This shell closes a 49 g toy quadcopter from below and holds its battery. It may fall 1 m. 60,000 a year. Datum: middle, on the floor; nose toward -y; mm.

- Frame: seam at z 18.2, 29.6 wide, y -36 to 38.6. Arms 8 to 11 wide run in from shafts at (±43, ±43), 40° off the x axis in front, 32° behind; pods end 15.5 inboard, 3 mm bosses stand at 22, down to z 17.
- Canopy: 3 mm bosses at (±9, -25), (0, 24), down to z 22.6. All seven take 1.4 mm screws.
- Battery: 20x32x7, may swell; loose plug ahead.
- Flight board: above the battery, 20.4 wide, y -23.8 to 22.6, underside z 20.8; hangs from the frame. Clear of the canopy's screws: front corners cut from (±6, -23.8) to (±10.2, -20.6), rear edge notched to y 21.1 between x ±3.
- Door: closes at z 11.3; 0.95 pin at y 19.5, z 10.6; ears 29.6 apart; M2 screw, 3x3 insert at (0, -25.3).
- Lamps: 3 mm, facing forward, x ±6.2, z 18.7.
- Switch cap: slides on the right, y 2.5, lower edge z 18.3.

The shell must be light, take knocks and locate many neighbours, so it is one polypropylene injection moulding with 0.8 mm walls. The arm channels' floors are 0.95 mm.

Roofs over the battery's ends sit at z 19.1, which leaves 0.8 mm above a 7 mm cell lying on the door. Two corner stops keep the cell back from its plug, and the gap between them lets a fingertip reach the cell's end.

Seven 3.1 mm wells take the screw heads. The arm wells end in shallow sockets that centre the frame's bosses.

The door's insert goes in from above against a shoulder, so tightening the screw pulls it home. The hinge knuckles have 1.2 mm holes, loose on the pin. Lamp holes of 2.96 mm grip the 3 mm lamps. Two ribs carry the switch cap's lower edge.

Most features draw straight down or up. One slide forms the nose face, and two the hinge holes.

CAD program (CadQuery, mm):

```python
"""Lower shell."""

import math
import cadquery as cq

ROTOR_AT = 43                   # each shaft from the middle, across and along
FRONT_ARM, REAR_ARM = 40, 32    # degrees from the cross axis
SEAM = 18.2                     # where upper and lower mouldings meet
WALL = 0.8
DRAFT = 0.75                    # degrees, on ribs and bosses
GAP = 0.1                       # between neighbouring mouldings
CLEAR = 1.6
POST_D = 3
WELL_D = 3.1
NOSE_Y, STEP_Y = -36, -5
FRONT_HULL = [(10.2, NOSE_Y, 1.6), (13.7, -24, 20), (13.7, STEP_Y, 1.5)]
REAR_HULL = [(12.2, -12, 4), (12.2, 9, 6), (14.9, 16.5, 4), (11.9, 37.3, 4), (0, 39, 40)]
BELLY = 11.3
BOTTOM = [(SEAM, 0), (12, 0.2), (BELLY, 0.8)]
JAW = [(10.2, NOSE_Y, 16.6), (4.8, NOSE_Y, 12.4), (14, -25, BELLY)]     # facet under each lamp
CHIN = [(3.9, -35.5, 2.4), (5.8, -29, 2.4)]                             # dummy camera
CHIN_LEVELS = [(12.6, 0), (7.8, 0.15), (6, 1.3)]
FACE_W, FACE_TOP = (9.0, 8.4), 23.8     # half width at the seam and at the top
FACE_T = 1
LAMP_X, LAMP_Z, BEZEL_D, BEZEL_H = 6.2, 18.7, 5.4, 1
LAMP_HOLE, LAMP_SEAT_Y = 2.96, -33.2    # for a 3 mm LED, and where its flange stops
LENS_Z, LENS_D = 14.3, 3.4
BODY_SCREWS, BODY_JOINT = [(9, -25), (-9, -25), (0, 24)], 22.6      # canopy bosses meet the lower shell's wells
ARM_TIP, ARM_ROOT = (-9.3, 4.1, 22.9, 15), (-46, 5.7, 24.5, 14)
ARM_KEEL = 0.8
KEEL_EXTRA = 0.15                                           # on the channel's floor
FLUTE = [(-14.8, 1.1), (-30, 2.2)]                          # the tapering hollow on top: (x, half width)
ARM_SCREW_X, ARM_JOINT = -22, 17
PIP_D, PIP_H, PIP_PITCH = 1.1, 0.3, 2                       # one pip under a clockwise rotor's arm and blades, two under the others'
ARM_PIP_X = -26.5
POD_R, POD_TAIL_R, POD_TAIL_X = 9.1, 7, -8.5
POD_FLOOR = 9.9
CELL, CELL_Y = (20, 32, 7), 1.7                         # 702030 pouch with its protection circuit
BAY_X, BAY_Y, BAY_ROOF = 10.3, (-22.3, 17.9), 19.1      # the cell has 0.8 to swell, and drops out when the door is open
ROOFS = [(-15.6, -7.9), (12, 18.7)]                     # keep the cell off the board
BRACE_Y, BRACE_T = (-8.7, 12.8), 1.2
CELL_STOP_X = 8.4                                       # between the two stops a fingertip reaches the cell's end
HINGE_Y, HINGE_Z, KNUCKLE_R, KNUCKLE_X = 19.5, 10.6, 1.4, (10, 13)
PIN_HOLE = 1
LOCK_Y = -25.3
LOCK_BOSS_D = 5.4
LOCK_CLEAR = 2.4
INSERT_D, INSERT_L, INSERT_TOP = 3, 3, 18               # M2x3 brass insert
BOARD_X = 10.2
SWITCH_Y = 2.5
GUIDE_SPAN, GUIDE_T = 5.8, 0.8                                              # ribs over and under the cap's plate
STATIONS = [cq.Location((x, y, 0), (0, 0, 1), angle) for x, y, angle in (
    (ROTOR_AT, -ROTOR_AT, -FRONT_ARM), (-ROTOR_AT, -ROTOR_AT, 180 + FRONT_ARM),
    (-ROTOR_AT, ROTOR_AT, 180 - REAR_ARM), (ROTOR_AT, ROTOR_AT, REAR_ARM))]
HANDS = [-1, 1, -1, 1]      # of the rotors; anticlockwise from above is positive


def lean(height, angle=DRAFT):
    return abs(height) * math.tan(math.radians(angle))


def polar(radius, angle):
    return radius * math.cos(math.radians(angle)), radius * math.sin(math.radians(angle))


def placed(body, station):
    return cq.Workplane(obj=body.val().moved(station))


def moved_left(points, by):
    """The corners of a closed polygon after each side has moved to its left."""
    corners = [cq.Vector(*p[:2]) for p in points]
    normals = [cq.Vector(0, 0, 1).cross(b - a).normalized() for a, b in zip(corners, corners[1:] + corners[:1])]
    return [(c + (m + n) * (by / (1 + m.dot(n)))).toTuple()[:2] for c, m, n in zip(corners, normals[-1:] + normals[:-1], normals)]


def rounded(work, corners, inset=0):
    """An outline of lines and arcs on a workplane through corners (x, y, radius), moved to the left by inset."""
    points, ends = [cq.Vector(*p) for p in moved_left(corners, inset)], []
    for a, b, c, (_, _, r) in zip(points[-1:] + points[:-1], points, points[1:] + points[:1], corners):
        come, go = (b - a).normalized(), (c - b).normalized()
        turn = math.atan2(come.cross(go).z, come.dot(go))
        r = r and r - math.copysign(1, turn) * inset
        reach = r * math.tan(abs(turn) / 2)
        ends.append((b - come * reach, b + (go - come).normalized() * (r / math.cos(turn / 2) - r), b + go * reach))
    line = work.moveTo(ends[0][0].x, ends[0][0].y)
    for k, (start, middle, end) in enumerate(ends):
        if k:
            line = line.lineTo(start.x, start.y)
        if start != end:
            line = line.threePointArc(middle.toTuple()[:2], end.toTuple()[:2])
    return line.close()


def plan(half):
    """The outline of a half list and its mirror image, as a function of inset and height."""
    corners = [*half, *((-x, y, r) for x, y, r in reversed(half) if x)]
    return lambda inset, z: rounded(cq.Workplane("XY", origin=(0, 0, z)), corners, inset).val()


def egg(inset, z):
    """The outline of a gear pod."""
    big, small = POD_R - inset, POD_TAIL_R - inset
    turn = 90 + math.degrees(math.asin((POD_R - POD_TAIL_R) / -POD_TAIL_X))
    (bx, by), (sx, sy) = polar(big, turn), polar(small, turn)
    return (
        cq.Workplane("XY", origin=(0, 0, z))
        .moveTo(bx, -by)
        .threePointArc((big, 0), (bx, by))
        .lineTo(POD_TAIL_X + sx, sy)
        .threePointArc((POD_TAIL_X - small, 0), (POD_TAIL_X + sx, -sy))
        .close()
        .val()
    )


def cup(outline, levels, wall=0, blend=0):
    """A body from its rim to its closed end through (z, inset) levels; with a wall, the room inside it."""
    if wall:
        way = math.copysign(1, levels[-1][0] - levels[0][0])
        (z0, i0), (z1, i1) = levels[:2]
        side = [(i0 - (i1 - i0) / abs(z1 - z0), z0 - way), *((i, z) for z, i in levels[1:])]
        inner = moved_left([*side, (50, side[-1][1]), (50, z0 - way)], -way * wall)
        levels = [(z0 - way, side[0][0] + wall), *((z, i) for i, z in inner[1:len(levels)])]
    body = cq.Workplane()
    for (z0, i0), (z1, i1) in zip(levels, levels[1:]):
        body = body.union(cq.Solid.makeLoft([outline(i0, z0), outline(i1, z1)], True))
    if blend:
        edges = [e for z, _ in levels[1:] for e in body.edges().vals() if all(abs(v.Z - z) < 0.01 for v in e.Vertices())]
        body = body.newObject(edges).fillet(blend)
    return body


def turned(profile, x=0, y=0):
    """A solid of revolution about an upright axis, from (radius, z) corners."""
    return cq.Workplane("XZ").polyline(profile).close().revolve(360, (0, 0, 0), (0, 1, 0)).translate((x, y, 0))


def post(x, y, d, tip, root, angle=DRAFT):
    """A drafted round boss or core pin, d across at its tip."""
    return turned([(0, tip), (d / 2, tip), (d / 2 + lean(root - tip, angle), root), (0, root)], x, y)


def bore(x, y, d, mouth, floor, lead):
    """A plain hole with a lead-in at its mouth."""
    way = math.copysign(1, floor - mouth)
    return turned([(0, mouth), (d / 2 + lead, mouth), (d / 2, mouth + way * lead), (d / 2, floor), (0, floor)], x, y)


def well(x, y, mouth, seat, top):
    """A counterbore from below with the screw's clearance hole above it."""
    return turned([(0, mouth), (WELL_D / 2 + lean(seat - mouth), mouth), (WELL_D / 2, seat), (CLEAR / 2, seat), (CLEAR / 2, top), (0, top)], x, y)


def rib(x0, x1, y0, y1, tip, root, angle=DRAFT):
    """A drafted block, x0 to x1 by y0 to y1 at its tip."""
    (x0, x1), (y0, y1) = sorted((x0, x1)), sorted((y0, y1))
    corners = [(x0, y0, 0), (x1, y0, 0), (x1, y1, 0), (x0, y1, 0)]
    return cup(lambda inset, z: rounded(cq.Workplane("XY", origin=(0, 0, z)), corners, inset).val(),
               [(tip, 0), (root, -lean(root - tip, angle))])


def pips(hand, x, height):
    """The pips that pair a propeller with its arm, from x outward under a face at height(x)."""
    places = [x + math.copysign(k * PIP_PITCH, x) for k in range(1 if hand < 0 else 2)]
    return [post(at, 0, PIP_D, height(at) - PIP_H, height(at) + PIP_H, 10) for at in places]


def facet(a, b, c, inside, wall):
    """A block to cut away all beyond the plane through three points, moved toward the inside point by wall."""
    a, b, c = cq.Vector(a), cq.Vector(b), cq.Vector(c)
    normal = (b - a).cross(c - a)
    normal = (normal * normal.dot(cq.Vector(inside) - a)).normalized()
    return cq.Workplane(cq.Plane(a + normal * wall, b - a, normal)).rect(200, 200).extrude(-100)


def arm_body(wall=0):
    """The lower half of an arm."""
    inside, sections = (-25, 0, SEAM), []
    for x, half, _, end in (ARM_TIP, ARM_ROOT):
        knee = half - lean(end + ARM_KEEL - SEAM, 1.5)
        sections.append([(x, half, SEAM), (x, knee, end + ARM_KEEL), (x, knee - ARM_KEEL, end), (x, 0, end)])
    body = rib(ARM_ROOT[0] - wall, ARM_TIP[0], -8, 8, SEAM + bool(wall), SEAM - 8, 0)
    for k, s in ((0, 1), (0, -1), (1, 1), (1, -1), (2, 1)):
        corners = [(x, s * y, z) for x, y, z in (sections[0][k], sections[0][k + 1], sections[1][k])]
        body = body.cut(facet(*corners, inside, wall + KEEL_EXTRA * (wall > 0 and k > 0)))
    if not wall:
        edges = [e for e in body.edges().vals() if e.Length() > 20 and abs(e.Center().z - SEAM) > 0.5]
        body = body.newObject(edges).fillet(0.7)
    return body


def lower_hull(wall=0):
    """The body below the seam."""
    body = cup(plan(FRONT_HULL), BOTTOM, wall)
    for s in (1, -1):
        body = body.cut(facet(*[(s * x, y, z) for x, y, z in JAW], (0, 0, SEAM), wall))
    return (
        body
        .union(cup(plan(REAR_HULL), BOTTOM, wall))
        .union(cup(plan(CHIN), CHIN_LEVELS, wall, 0 if wall else 1))
    )


def nose_face():
    """The panel that carries the lamps, from the seam up."""
    corners = [(FACE_W[0], SEAM, 0), (FACE_W[1], FACE_TOP, 1.2), (-FACE_W[1], FACE_TOP, 1.2), (-FACE_W[0], SEAM, 0)]
    back = NOSE_Y + FACE_T
    return (
        rounded(cq.Workplane("XZ", origin=(0, NOSE_Y, 0)), corners)
        .extrude(-2)
        .cut(facet((0, back, SEAM), (1, back, SEAM), (0, back - lean(10), SEAM + 10), (0, NOSE_Y, SEAM), 0))
    )


def lamp_holder(x):
    """A pedestal behind the nose face, round over the lamp."""
    corners = [(x - 2.45, BELLY, 0), (x + 2.45, BELLY, 0), (x + 2.3, LAMP_Z + 2.4, 1.8), (x - 2.3, LAMP_Z + 2.4, 1.8)]
    return (
        rounded(cq.Workplane("XZ", origin=(0, NOSE_Y + WALL / 2, 0)), corners)
        .extrude(-5)
        .cut(facet((0, LAMP_SEAT_Y, LAMP_Z), (1, LAMP_SEAT_Y, LAMP_Z), (0, LAMP_SEAT_Y - lean(10), LAMP_Z + 10), (0, NOSE_Y, SEAM), 0))
        .intersect(lower_hull(WALL / 2).union(rib(-20, 20, NOSE_Y, 0, SEAM, FACE_TOP, 0)))
    )


def arm_mouth():
    """Where an arm's channel passes through the hull's wall."""
    x = FLUTE[1][0] + 3
    return arm_body(WALL).cut(facet((x, 0, SEAM), (x, 1, SEAM), (x, 0, SEAM + 1), (ARM_ROOT[0], 0, SEAM), 0))


def cap_guides(tip, root):
    """Two ribs on the right wall, along whose tips the switch cap's plate slides."""
    return [rib(-REAR_HULL[0][0] + WALL / 2, -BOARD_X - GAP, y - GUIDE_T / 2, y + GUIDE_T / 2, tip, root) for y in (SWITCH_Y - GUIDE_SPAN / 2, SWITCH_Y + GUIDE_SPAN / 2)]


def lower_limb():
    """The channel under an arm, with the socket for the frame's boss."""
    return (
        arm_body()
        .cut(arm_body(WALL))
        .cut(cup(egg, [(SEAM + 1, -GAP), (POD_FLOOR, -GAP - lean(SEAM + 1 - POD_FLOOR))]))
        .union(post(ARM_SCREW_X, 0, WELL_D + 1.7, ARM_JOINT + 0.6, ARM_TIP[3] + 0.1))
        .cut(well(ARM_SCREW_X, 0, ARM_ROOT[3], ARM_JOINT - WALL, SEAM))
        .cut(bore(ARM_SCREW_X, 0, POST_D + 0.2, ARM_JOINT + 0.6, ARM_JOINT, 0.2))
    )


def keel_height(x):
    """The underside of an arm."""
    return ARM_TIP[3] + (ARM_ROOT[3] - ARM_TIP[3]) * (x - ARM_TIP[0]) / (ARM_ROOT[0] - ARM_TIP[0])


def bay():
    """The room of the cell and its plug, formed from below."""
    return rib(-BAY_X, BAY_X, *BAY_Y, BAY_ROOF, BELLY - 1, 0.6)


def on_nose(x, z, profile):
    """A solid of revolution about an axis through the nose face; its profile's z points forward from that face."""
    return turned(profile).rotate((0, 0, 0), (1, 0, 0), 90).translate((x, NOSE_Y, z))


def lamp_holes():
    back = NOSE_Y - LAMP_SEAT_Y - GAP
    return [on_nose(x, LAMP_Z, [(0, back), (LAMP_HOLE / 2, back), (LAMP_HOLE / 2, BEZEL_H - 0.6), (1.9, BEZEL_H), (0, BEZEL_H)]) for x in (LAMP_X, -LAMP_X)]


def hinge_holes():
    return [cq.Workplane("YZ", origin=(s * KNUCKLE_X[0], HINGE_Y, HINGE_Z)).circle((PIN_HOLE + 0.2) / 2)
            .extrude(s * (KNUCKLE_X[1] + 1 - KNUCKLE_X[0])) for s in (1, -1)]


floor, cell_front = BELLY + WALL / 2, CELL_Y - CELL[1] / 2 - 0.4

ribs = cq.Workplane()
for y in BRACE_Y:
    ribs = ribs.union(rib(-20, 20, y - BRACE_T / 2, y + BRACE_T / 2, SEAM - 0.3, BELLY))
for guide in cap_guides(SEAM, BELLY):
    ribs = ribs.union(guide)
ribs = ribs.intersect(lower_hull(WALL / 2))

knuckle = rounded(
    cq.Workplane("YZ", origin=(KNUCKLE_X[0], 0, 0)),
    [(HINGE_Y - KNUCKLE_R - 0.05, floor, 0), (HINGE_Y - KNUCKLE_R, HINGE_Z - KNUCKLE_R, 1.1),
     (HINGE_Y + KNUCKLE_R, HINGE_Z - KNUCKLE_R, 1.1), (HINGE_Y + KNUCKLE_R + 0.1, floor, 0)],
).extrude(KNUCKLE_X[1] - KNUCKLE_X[0])

shell = lower_hull()
mouth, limb = arm_mouth(), lower_limb()
for s in STATIONS:
    shell = shell.cut(placed(mouth, s))
for s in STATIONS:
    shell = shell.union(placed(limb, s))
shell = shell.cut(lower_hull(WALL)).union(ribs)
for s, hand in zip(STATIONS, HANDS):
    for pip in pips(hand, ARM_PIP_X, keel_height):
        shell = shell.union(placed(pip, s))

# nose face: lamp holders, bezels and the dummy lens
shell = shell.union(nose_face())
for x in (LAMP_X, -LAMP_X):
    shell = shell.union(lamp_holder(x))
    shell = shell.union(on_nose(x, LAMP_Z, [(0, -0.4), (BEZEL_D / 2 + 0.05, -0.4), (BEZEL_D / 2, BEZEL_H - 0.3), (BEZEL_D / 2 - 0.3, BEZEL_H), (0, BEZEL_H)]))
for hole in lamp_holes():
    shell = shell.cut(hole)
shell = shell.union(on_nose(0, LENS_Z, [(0, -0.4), (LENS_D / 2, -0.4), (LENS_D / 2 - 0.1, 0.5), (1, 0.5), (0.8, 0.1), (0, 0.2)]))

# the boss of the door's screw: its insert goes in from above and is drawn against a shoulder
shell = (
    shell
    .union(post(0, LOCK_Y, LOCK_BOSS_D, INSERT_TOP, floor))
    .cut(bore(0, LOCK_Y, INSERT_D, INSERT_TOP, INSERT_TOP - INSERT_L, 0.2))
    .cut(post(0, LOCK_Y, LOCK_CLEAR, INSERT_TOP - INSERT_L, BELLY - 1))
)

# battery bay: roofs over the cell's ends, and a stop at each of its front corners
for ends in ROOFS:
    shell = shell.union(rib(-BAY_X - 1, BAY_X + 1, *ends, BAY_ROOF + WALL, floor))
shell = shell.cut(bay())
for s in (1, -1):
    shell = shell.union(rib(s * CELL_STOP_X, s * (BAY_X + WALL / 2), cell_front - WALL, cell_front, BELLY + 1.5, BAY_ROOF + WALL / 2))

# door hinge
shell = shell.union(knuckle).union(knuckle.translate((-sum(KNUCKLE_X), 0, 0)))
for hole in hinge_holes():
    shell = shell.cut(hole)

# wells of the three body screws
for x, y in BODY_SCREWS:
    shell = shell.union(post(x, y, WELL_D + 1.6, BODY_JOINT, floor + 0.2))
for x, y in BODY_SCREWS:
    shell = shell.cut(well(x, y, BELLY - 1, BODY_JOINT - WALL, BODY_JOINT))

result = shell
```
